If a buoy's hull leaks, every litre that water can't fill helps. There is unused space under the battery's cradle, and I'd like at least half a litre of it filled on each side.

On each side stand two aluminium tubes, 14 mm across, 80 high and 200 apart, each on a 38 mm round steel base. The cradle, 230 wide along the line of the tubes, rests on their tops. From that line you have 25 to either side before the hull's floor curves up. Nothing may work loose or rattle, and the block must not carry the battery's weight. It may lie in seawater for weeks. 48 a year.

Half a litre in a slot 50 mm wide calls for a plain block. I saw it from closed-cell polyethylene plank, which takes up no water even after weeks and makes no noise.

It is 35 mm wide, 230 mm long and 80 mm high. That is 644 cm³, or about 620 cm³ after its two holes, so each block keeps out 0.6 litres. The width stays clear of the curved floor on both sides, and the ends finish level with the cradle.

Two 14 mm holes, 200 mm apart, thread it onto the tubes. The block is as tall as they are, so the cradle above and the bases below keep it in place with no glue or screws. The tubes still carry the battery, as the foam is far softer than they are.

The model, in build123d:

```python
"""Reserve foam."""

from build123d import *

CRADLE_SPACER = (8, 14, 80)  # the aluminium tubes: bore, outside diameter and height
POST_GRID = (330, 200)
CRADLE = (360, 230)
RESERVE = (35, CRADLE[1], CRADLE_SPACER[2])  # under the cradle, threaded on its spacers
UP = (Align.CENTER, Align.CENTER, Align.MIN)
BOTH = (-1, 1)
RESERVE_HOLES = [((0, s * POST_GRID[1] / 2), CRADLE_SPACER[1]) for s in BOTH]


def circles(holes):
    """A sketch of holes, each given as (place, diameter)."""
    with BuildSketch() as sketch:
        for d in sorted({d for _, d in holes}):
            with Locations(*[at for at, size in holes if size == d]):
                Circle(d / 2)
    return sketch.sketch


with BuildPart() as foam:
    Box(*RESERVE, align=UP)
    extrude(circles(RESERVE_HOLES), amount=RESERVE[2], mode=Mode.SUBTRACT)

result = foam.part
```
